Two AA cells lie in the back of a toy's remote, and an adult changes them. The bay needs a cover that a child cannot open.

- The bay is 29.6 mm wide and 57 long. Round it runs a seat, 1.6 below the outer surface and 32.3 x 59.7 in size. The cells come within 0.5 of the seat's plane, and their cases stop 2.65 short of the bay's foot edge.
- At the foot end, a pocket 6.8 wide lies under the seat and reaches 2.6 beyond the bay's edge. Its roof is 1.2 thick.
- At the head end, the seat runs on as a tab, 7.7 wide, to 8.75 beyond the bay. A recess there, 7.4 across and 2.0 deep, surrounds a screw hole 4.9 beyond the bay.
- The screw is 2.3 x 12 with a 4.4 head. Its neck is 1.7 thick for 7.2 under the head. By the toy standard it must stay with the cover when undone.
- The cover lies flush and survives drops.
- 100,000 a year.

One screw and one hook close the bay, so changing cells means undoing a single screw, and still needs a tool.

The door is a flat ABS moulding, 1.6 mm thick, which fills the seat flush. It is 31.5 mm wide, with 0.4 mm free at each side, where the gate leaves its stub, and 66.8 mm long with the tab.

At the foot a hook, 6 mm wide, reaches under the pocket's roof, with 1.45 mm between lip and door for the 1.2 mm roof. The plate is cut away above the lip, so the mould forms the hook from above and below and needs no slide.

At the head a 7 mm cup sinks the screw's head. Its hole is 2.0 mm: the 2.3 mm thread has to be screwed through it once, and then the 1.7 mm neck hangs loose in the door and the screw cannot drop out.

The model, in build123d:

```python
"""Remote door. The bay runs from y = 11 at its foot to y = 68, with x = 0 in its middle; the door's outer face lies at z = -18.6 and faces -z."""

import math
from build123d import *

THRU = -1
DRAFT = 1.5
PIN_DRAFT = 0.7
PLAY = 0.25
SCREW_HEAD_D = 4.4
DOOR_T = 1.6
DOOR_LEDGE = 1.2
DOOR_SCREW_GAP = 4.9
DOOR_CUP_D = 7
DOOR_CUP = 2
HOOK_HALF = 3
CAPTIVE_HOLE_D = 2
REMOTE_REAR_W = 18.6
AA_BAY = (-14.8, 14.8, 11, 68)


def tan(degrees):
    return math.tan(math.radians(degrees))


def rect(u0, u1, v0, v1, radius=0):
    return [(u0, v0, radius), (u1, v0, radius), (u1, v1, radius), (u0, v1, radius)]


def contour(outline, w=0.0, inset=0.0):
    """The outline as a wire at height w, moved inward by inset."""
    if sum(a[0] * b[1] - b[0] * a[1] for a, b in zip(outline, outline[1:] + outline[:1])) < 0:
        outline = outline[::-1]
    count, given = len(outline), [Vector(p[0], p[1], w) for p in outline]
    marks = [p[2] if len(p) > 2 else 0 for p in outline]
    ways = [(given[(k + 1) % count] - given[k]).normalized() for k in range(count)]
    points = [p + Vector(0, 0, 1).cross(ways[k - 1] + ways[k]) * (inset / (1 + ways[k - 1].dot(ways[k]))) for k, p in enumerate(given)]
    turns = [math.atan2(ways[k - 1].cross(ways[k]).Z, ways[k - 1].dot(ways[k])) for k in range(count)]
    legs = [max(r - math.copysign(1, t) * inset, 0.2) * math.tan(abs(t) / 2) if r > 0 else 0 for r, t in zip(marks, turns)]
    fits = [min(1, ((points[(k + 1) % count] - points[k]).length - 0.05) / (legs[k] + legs[(k + 1) % count] or 1e-9)) for k in range(count)]
    legs = [leg * min(fits[k - 1], fits[k]) for k, leg in enumerate(legs)]
    first = next(k for k in range(count) if marks[k] != THRU)
    edges, run = [], [points[first] + ways[first] * legs[first]]
    for k in [(first + step) % count for step in range(1, count + 1)]:
        run.append(points[k] - ways[k - 1] * legs[k])
        if marks[k] != THRU:
            edges.append(Edge.make_line(*run) if len(run) == 2 else Edge.make_spline(run))
            if legs[k]:
                edges.append(Edge.make_tangent_arc(run[-1], ways[k - 1], points[k] + ways[k] * legs[k]))
            run = [points[k] + ways[k] * legs[k]]
    return Wire(edges)


def pad(outline, *levels, smooth=False):
    """A solid through levels (w, inset) of one outline."""
    return Solid.make_loft([contour(outline, w, inset) for w, inset in levels], ruled=not smooth)


def slab(outline, w0, w1, draft=DRAFT, inset=0.0):
    """A prism that has its outline at w0 and narrows toward w1; a negative draft widens it."""
    if not draft:
        return Solid.extrude(Face(contour(outline, w0, inset)), (0, 0, w1 - w0))
    return pad(outline, (w0, inset), (w1, inset + abs(w1 - w0) * tan(draft)))


def peg(at, d, w0, w1, draft=PIN_DRAFT):
    """A round pin or hole, d across at w0, that narrows toward w1; a negative draft widens it."""
    plane = Plane((at[0], at[1], w0), x_dir=(0.6, 0.8, 0), z_dir=(0, 0, w1 - w0))
    if not draft:
        return Solid.make_cylinder(d / 2, abs(w1 - w0), plane)
    return Solid.make_cone(d / 2, d / 2 - abs(w1 - w0) * tan(draft), abs(w1 - w0), plane)


def hatch_outline(bay, screw_side, grow=0.0):
    """A door over a bay, with a tab for its screw on one side."""
    u0, u1, v0, v1 = bay[0] - DOOR_LEDGE - grow, bay[1] + DOOR_LEDGE + grow, bay[2] - DOOR_LEDGE - grow, bay[3] + DOOR_LEDGE + grow
    near, far = (v1, v0) if screw_side > 0 else (v0, v1)
    tip, half = hatch_screw(bay, screw_side)[1] + screw_side * (DOOR_CUP_D / 2 + 0.2 + grow), DOOR_CUP_D / 2 + 0.2 + grow
    return [(u0, far, 1.5), (u1, far, 1.5), (u1, near, 1.5), (half, near), (half, tip, 3), (-half, tip, 3), (-half, near), (u0, near, 1.5)]


def hatch_screw(bay, screw_side):
    return 0, bay[3 if screw_side > 0 else 2] + screw_side * DOOR_SCREW_GAP


def hatch(bay, screw_side, top):
    edge, seat, screw = bay[2 if screw_side > 0 else 3], top - DOOR_T, hatch_screw(bay, screw_side)
    span = lambda a, b: rect(-HOOK_HALF, HOOK_HALF, *sorted((edge + screw_side * a, edge + screw_side * b)))
    with BuildPart() as door:
        add(slab(hatch_outline((bay[0] + PLAY, bay[1] - PLAY, *bay[2:]), screw_side), seat, top))  # narrower than its seat by room for the gate's stub
        add(slab(span(1.0, 2.3), seat + 0.5, seat - 2.7, PIN_DRAFT))
        add(slab(span(1.6, -1.0), seat - 1.45, seat - 2.65, DRAFT, 0.1))
        add(slab(rect(-HOOK_HALF - 0.5, HOOK_HALF + 0.5, *sorted((edge + screw_side * 1.05, edge - screw_side * 4))), seat - 1.45, top + 1, -DRAFT), mode=Mode.SUBTRACT)  # frees the hook's top in the mould
        add(peg(screw, DOOR_CUP_D, seat, seat - DOOR_CUP, DRAFT))
        add([peg(screw, SCREW_HEAD_D + 0.4, top - DOOR_CUP, top + 1, -DRAFT), peg(screw, CAPTIVE_HOLE_D, seat - DOOR_CUP - 1, top, 0)], mode=Mode.SUBTRACT)
    return door.part


shape = hatch(AA_BAY, 1, REMOTE_REAR_W)

result = shape.mirror(Plane.XY)
```
